A servo turns a robot's head through one pair of spur gears, close to visitors' ears. This is the small gear, on the servo.

Distances run down from the face of the servo's horn:

- Horn: 22 mm across, with a 6 mm pilot 1.5 mm high and four M2.5 threads on a 16 mm circle. Screws go in from below.
- A plate with a 23 mm hole surrounds the horn; its underside is at 0.8 mm.
- Mating gear: acetal, module 1, 20 degrees, 48 teeth, from 4.5 to 16.5 mm. Its axis is 36 mm away.
- Torque: 0.5 N·m in use, 1.5 at most, at 20 rpm.
- It must run quietly, without grease.
- 1,500 a year.

Centre distance and mating gear fix the teeth: 2 x 36 - 48 = 24, module 1. This gear is specified in acetal too, but acetal on acetal wears fast and tends to squeak when dry, so it misses the need to run quietly without grease. Its material must change to nylon (PA66), which runs quietly and dry on the other's acetal. At 1,500 a year it is turned from bar and hobbed, which needs no mould.

The highest torque puts 1.5 / 0.012 = 125 N on a tooth. Over the 12 mm that mesh, this bends its root with about 31 MPa, a little over half of the 55 MPa or so at which moist nylon yields. The teeth are thinned by 0.15 mm for backlash; nylon swells by about 0.6% in damp air, which takes some 0.06 mm of it.

They are 13 mm long, from 4 to 17 mm, and so overlap the other gear by 0.5 at each end. Above them a hub of 21 mm passes into the plate's hole and reaches the horn. It is smaller than the 21.5 mm root circle, so the hob runs out freely over it.

A 6 mm bore centres the pinion on the pilot. Four 2.9 mm holes take long screws through its full 17 mm, and leave 1.3 mm to the tooth roots.

CAD program (CadQuery, mm):

```python
"""Yaw pinion. z = 0 is its lower end, 17 mm below the horn's face, and +z points up to the horn."""

import math
import cadquery as cq

CLEAR = {2: 2.2, 2.5: 2.9, 3: 3.4, 4: 4.5, 5: 5.5, 6: 6.6, 8: 9}  # clearance holes by thread
MODULE = 1
PINION_TEETH = 24
BACKLASH = 0.15
GEAR_W = 12
HORN_PCD = 16
HORN_PILOT = 6
PINION_H = 17


def teeth(count):
    """The outline of an involute spur gear, with a tooth on +x."""
    pitch = MODULE * count / 2
    base, root, tip = pitch * math.cos(math.radians(20)), pitch - 1.25 * MODULE, pitch + MODULE
    roll = lambda r: math.sqrt(max(r * r / base / base - 1, 0)) - math.acos(min(base / r, 1))
    half = lambda r: (math.pi * MODULE / 2 - BACKLASH) / (2 * pitch) + roll(pitch) - roll(r)
    at = lambda r, angle: (r * math.cos(angle), r * math.sin(angle))
    radii = [root + (tip - root) * k / 4 for k in range(5)]
    outline = cq.Workplane("XY").moveTo(*at(root, -half(root)))
    for k in range(count):
        turn, step = 2 * math.pi * k / count, 2 * math.pi / count
        rising, falling = [at(r, turn - half(r)) for r in radii], [at(r, turn + half(r)) for r in radii[::-1]]
        outline = (
            outline.spline(rising[1:], includeCurrent=True)
            .threePointArc(at(tip, turn), falling[0])
            .spline(falling[1:], includeCurrent=True)
            .threePointArc(at(root, turn + step / 2), at(root, turn + step - half(root)))
        )
    return outline.close()


PINION_HUB_D, PINION_W = 21, GEAR_W + 1

pinion = (
    teeth(PINION_TEETH)
    .extrude(PINION_W)
    .union(cq.Workplane("XY").circle(PINION_HUB_D / 2).extrude(PINION_H))
    .faces(">Z")
    .workplane(origin=(0, 0, 0))
    .hole(HORN_PILOT)
    .faces(">Z")
    .workplane(origin=(0, 0, 0))
    .polarArray(HORN_PCD / 2, 45 + 180 / PINION_TEETH, 360, 4)
    .hole(CLEAR[2.5])
)

result = pinion
```
